- Joins the vacuum line to a pump and forms the seat of its automatic inlet valve.
- Datum: the connecting face; all depths are below it.
- Top: ISO 2861 KF40, rim 55 × 3 mm, recess 41.2 × 2.5, back at 15°, clear bore 40.
- Pump body: top surface at 32 mm, a counterbore 62.4 wide down to 36.3, then a 48 mm bore that must be sealed, its mouth opened to 49.6 mm by a 30° lead-in.
- A separate 5 mm thick square flange with a 56 mm hole lies on the body. It is slipped on over the KF end and has to hold the stub down.
- A rubber-faced disc, 36 mm across, rises against the stub at 70 mm with 35 N. Its 16 mm washer and stem reach 5 mm inside.
- A gauze disc, 39.5 × 0.5 mm, must be held in the bore and come out for rinsing.
- High vacuum cleanliness, some water vapour.
- 3,000 a year.

The whole stub is one piece of 304, turned from tube, so no weld lies in the vacuum.

The flange has to pass the 55 mm rim, so its spigot is 55.5 mm. A 62 mm collar, 4 mm thick, sits under it in the counterbore, so the stub cannot lift out. The spigot stands 1.5 mm above the flange, where the two are welded outside the vacuum.

Below the collar a 47.9 mm land carries an O-ring 44 × 2.5 in a 44.1 mm groove. In the 48 mm bore it is squeezed to 1.95 mm, or 22%.

The nose narrows to 36 mm, the disc's width, which leaves gas room to turn down round the disc, and ends in a flat ring from 30 to 33 mm. On those 148 mm² the spring's 35 N gives 0.24 MPa, enough to press rubber tight.

The gauze rests on a step at 33 mm depth under a standard 40 mm circlip. The circlip's groove lies inside the thick spigot, not in the 2.25 mm tube wall.

The model, in OpenSCAD:

```openscad
// Inlet stub.

$fn = 96;

KF40 = [55, 41.2, 44.5, 40];  // ISO 2861 KF40: rim, recess, tube, bore
KF_RIM = 3;
KF_RECESS = 2.5;
KF_TAPER = tan(15);
INLET_FACE = 156;
INLET_PAD = 124;
FLANGE_T = 5;
STUB_SPIGOT = 55.5;
STUB_COLLAR = 62;
COLLAR_T = 4;
CHAMBER_D = 48;
SEAT_Y = 86;
SEAT_D = 30;
DISC_D = 36;
SCREEN_T = 0.5;
SCREEN_Y = INLET_PAD - 1;

// A solid of revolution about z from [diameter, z] corners.
module turned(profile) {
    rotate_extrude()
        polygon([for (p = profile) [p[0] / 2, p[1]]]);
}

module ring(inside, outside, height) {
    turned([[inside, 0], [outside, 0], [outside, height], [inside, height]]);
}

module groove(d, start, end, other) {
    translate([0, 0, start])
        ring(min(d, other), max(d, other), end - start);
}

// A KF flange's rim and tapered back, from its face at z = 0 down to the tube.
function kf_back(kf) = [
    [kf[0], 0],
    [kf[0], -KF_RIM],
    [kf[2], -KF_RIM - KF_TAPER * (kf[0] - kf[2]) / 2]
];

STUB_PAD = INLET_PAD - INLET_FACE;
STUB_SEAT = SEAT_Y - INLET_FACE;
STUB_SCREEN = SCREEN_Y - INLET_FACE;
STUB_NECK = STUB_PAD + FLANGE_T + 1.5;
STUB_RING = STUB_PAD - COLLAR_T - 5;

// From the collar down to the seat
INLET_NOSE = [
    [STUB_COLLAR, STUB_PAD - COLLAR_T],
    [CHAMBER_D - 0.1, STUB_PAD - COLLAR_T],
    [CHAMBER_D - 0.1, STUB_RING - 5],
    [CHAMBER_D - 1.1, STUB_RING - 6],
    [DISC_D, STUB_RING - 6],
    [DISC_D, STUB_SEAT + 2],
    [SEAT_D + 3, STUB_SEAT]
];

// From the seat up to the flange face
INLET_BORE = [
    [SEAT_D, STUB_SEAT],
    [SEAT_D, STUB_SCREEN - 10],
    [DISC_D, STUB_SCREEN],
    [KF40[3], STUB_SCREEN],
    [KF40[3], -KF_RECESS],
    [KF40[1], -KF_RECESS],
    [KF40[1], 0]
];

difference() {
    turned(concat(
        kf_back(KF40),
        [
            [KF40[2], STUB_NECK],
            [STUB_SPIGOT, STUB_NECK],
            [STUB_SPIGOT, STUB_PAD],
            [STUB_COLLAR, STUB_PAD]
        ],
        INLET_NOSE,
        INLET_BORE
    ));

    // O-ring 44 x 2.5
    groove(44.1, STUB_RING - 1.6, STUB_RING + 1.6, CHAMBER_D);

    // DIN 472 40
    groove(42.5, STUB_SCREEN + SCREEN_T, STUB_SCREEN + SCREEN_T + 1.85, SEAT_D);
}
```
